- One of two plain bearings on which a magnet pack slides along a cylinder tube.
- Tube: polished stainless, 39.69 mm outside diameter.
- Housing: an aluminium seat 45 mm in diameter and 11 mm deep, closed by a steel washer once the bearing is in.
- The magnets pull the pack sideways with about 190 N, shared by two bearings.
- Magnet poles nearby clear the tube by only 0.5 mm, so play must stay small.
- Speed up to 500 mm/s, in grease, up to 50 °C.
- 1,200 a year.

The tube must not be scored, so the bearing is the soft partner: acetal, in a PTFE-filled bearing grade, turned from tube.

Each bearing carries 95 N on about 39.7 x 10.3 mm, which is 0.23 MPa. At 0.5 m/s that makes 0.12 MPa m/s, modest for greased acetal.

The outside is 45.05 mm, a light press in the 45 mm seat. Pressing closes the bore by about as much, so I turn it 0.2 mm over the tube, at 39.89 mm, to be left with 0.15 mm. The pack can then drop only 0.075 mm toward the tube, a small part of the poles' 0.5 mm. Length is 10.9 mm, 0.1 mm short of the seat, so the washer closes without squeezing the plastic.

The model, in build123d:

```python
"""Tube bearing."""

from build123d import *

INCH = 25.4
EDGE = 0.3  # chamfer of all four edges
TUBE_D = (1 + 9 / 16) * INCH  # cylinder tube, sold with a finished bore
BEARING_SEAT_D, BEARING_SEAT_DEPTH = 45, 11
BEARING_D, BEARING_ID, BEARING_L = BEARING_SEAT_D + 0.05, TUBE_D + 0.2, BEARING_SEAT_DEPTH - 0.1  # pressed in, which leaves 0.15 on the tube
outside = BEARING_D
inside = BEARING_ID
length = BEARING_L
edge = EDGE

with BuildPart() as part:
    with BuildSketch():
        Circle(outside / 2)
        Circle(inside / 2, mode=Mode.SUBTRACT)
    extrude(amount=length)
    if edge:
        chamfer(part.edges().filter_by(GeomType.CIRCLE), edge)

result = part.part
```
